The latch of a ball-shaped shield hooks onto a small post on the fixed half. That half is a thin shell, 3 mm of soft aluminium with an inside radius of 263 mm, and the post would work loose in it. We want a backing piece inside the shell that spreads the pull.

The post has an M4 shank, which goes through shell and backing and takes a nut 7 mm across flats. It stands 25 mm from the upright plane in which the shell's round rim lies, 33° above the ball's centre. The hook pulls it toward the rim with up to 50 N, about 6.4 mm outside the skin. The backing must not reach the rim, where the other half closes.

A second, identical piece is fixed at the mirrored place on the hinge side. That makes 80 a year.

The pull tilts the post with 50 x 6.4 = 320 N·mm. A 7 mm nut alone would put that into a small patch of soft skin. A strip 18 mm wide and about 69 mm long, laid with its length along the rim, spreads it, and its edge still stays well back from the rim.

I laser-cut it from 1.5 mm stainless 304 and roll it in one direction only, since a dished piece would need a tool. The strip is therefore straight across its width while the shell is not: over 18 mm the ball falls away by 9²/526 = 0.15 mm. Rolling the strip to an outside radius of 262.8 mm, 0.2 mm under the shell's, lets its long edges lie inside the skin without forcing it.

There are three 4.2 mm holes, about 25 mm apart along the strip. The middle one takes the post and the outer two take 4 mm rivets; on the hinge side all three take rivets.

The model, in CadQuery:

```python
"""Rim tab. The origin is the ball's centre; z points outward through the middle hole, and x runs down the shell, along the rim."""

from math import cos, radians, sin
import cadquery as cq

BALL_R = 266
SKIN = 3
INNER_R = BALL_R - SKIN
TAB_W = 18
TAB_T = 1.5
TAB_R = INNER_R - 0.2
TAB_ARC = 15
TAB_HOLES = (-5.5, 0, 5.5)
RIVET_HOLE = 4.2


def polar(r, angle):
    return r * cos(radians(angle)), r * sin(radians(angle))


def holes(piece, d, z0, z1, *angles):
    """Holes from z0 to z1 in the piece being built."""
    drill = cq.Workplane("XY", origin=(0, 0, z0)).circle(d / 2).extrude(z1 - z0)
    for angle in angles:
        piece = piece.cut(drill.rotate((0, 0, 0), (0, 1, 0), angle))
    return piece


tab = (
    cq.Workplane("XZ")
    .moveTo(*polar(TAB_R, 90 - TAB_ARC / 2))
    .threePointArc((0, TAB_R), polar(TAB_R, 90 + TAB_ARC / 2))
    .lineTo(*polar(TAB_R - TAB_T, 90 + TAB_ARC / 2))
    .threePointArc((0, TAB_R - TAB_T), polar(TAB_R - TAB_T, 90 - TAB_ARC / 2))
    .close()
    .extrude(TAB_W / 2, both=True)
)
tab = holes(tab, RIVET_HOLE, TAB_R - 5, BALL_R, *TAB_HOLES)

result = tab
```
